This cap closes the nose of a welding gun's actuator and keeps its rod seals in place. Datum: the nose's front face, on the rod's axis.

Interfaces
- Nose: 76 mm wide, 70 mm high, 53 mm bore, M5 threads 12 mm deep at ±32.5 across and ±25 up.
- Scraper: a loose ring in the bore, its front face 28 mm behind the datum. The cap must keep it there.
- Rod: 45 mm across, sliding, followed by lock rings of nearly the same size.
- Electrode holder: live, 50 mm wide, and taller than the nose. Its rear face comes back to 13 mm in front of the datum, and to 10 mm on the buffer, which can yield 6 mm more. It must not touch the cap in either position.

Spatter and water hit the front. Yearly number: 300.

The cap needs enough thickness for its screws, yet the live holder comes back almost to the nose. So the plate is 15 mm thick, with a channel 56 mm wide and 12 mm deep across its face from top to bottom. That leaves 3 mm beside the holder. The 3 mm floor still has 7 mm of air in front of it when the holder reaches the buffer. The buffer can yield 6 mm of that, which leaves 1 mm at full crush. A channel 11 mm deep would leave none, and the live holder would touch the cap.

The four M5 screws sit beside the channel on the full thickness. Behind, a spigot 52.9 mm across and 28 mm long enters the nose and shuts in the scraper. Its 47 mm bore lets rod and lock rings pass with 1 mm all round.

It is milled from aluminium plate in two set-ups. The outline follows the nose, with 13 mm corners, so there is no ledge to collect spatter.

The part in CadQuery (millimetres):

```python
"""Front cap."""

import cadquery as cq

CLEAR = {3: 3.4, 4: 4.5, 5: 5.5, 6: 6.6, 8: 9, 10: 11, 12: 13.5}
LEAD_IN = 0.5
OPENING = 91
BRAKING, CRUSH = 3, 6  # from full opening to the rear buffer, and what this can give before metal meets
BLOCK_X = 222
BLOCK_Y = 25
NOSE_END = 118
NOSE_Y = 38
NOSE_Z = 35
NOSE_R = 13
NOSE_BORE = 53
FRONT_CAP_T, FRONT_CAP_SCREWS = 15, (32.5, 25)
CHANNEL_Y, CHANNEL_X = BLOCK_Y + 3, BLOCK_X - OPENING - BRAKING - CRUSH - 1  # the channel's floor lies 1 mm behind where the live holder's rear face comes with the buffer fully crushed
SCRAPER_T = 3
ROD_D = 45
ROD_END = 185
SCRAPER_X = ROD_END - OPENING - BRAKING - 1 - SCRAPER_T  # scraper and wiper stay on the chromed rod when the lock rings run into the cap

CAP_FLOOR, CAP_PILOT, CAP_SPIGOT = CHANNEL_X - NOSE_END, NOSE_BORE - 0.1, NOSE_END - SCRAPER_X - SCRAPER_T

channel = (
    cq.Workplane("XY", origin=(0, 0, CAP_FLOOR))
    .box(2 * CHANNEL_Y, 2 * NOSE_Z, FRONT_CAP_T - CAP_FLOOR, centered=(True, True, False))
)

result = (
    cq.Workplane("XY")
    .rect(2 * NOSE_Y, 2 * NOSE_Z)
    .extrude(FRONT_CAP_T)
    .edges("|Z")
    .fillet(NOSE_R)
    # screw holes
    .faces(">Z")
    .workplane(origin=(0, 0, 0))
    .rarray(2 * FRONT_CAP_SCREWS[0], 2 * FRONT_CAP_SCREWS[1], 2, 2)
    .hole(CLEAR[5])
    # locating spigot, bored for the rod and chamfered at its end
    .faces("<Z")
    .workplane(origin=(0, 0, 0))
    .circle(CAP_PILOT / 2)
    .extrude(CAP_SPIGOT)
    .faces("<Z")
    .workplane(origin=(0, 0, 0))
    .hole(ROD_D + 2)
    .faces("<Z")
    .edges()
    .chamfer(LEAD_IN)
    .cut(channel)
)
```
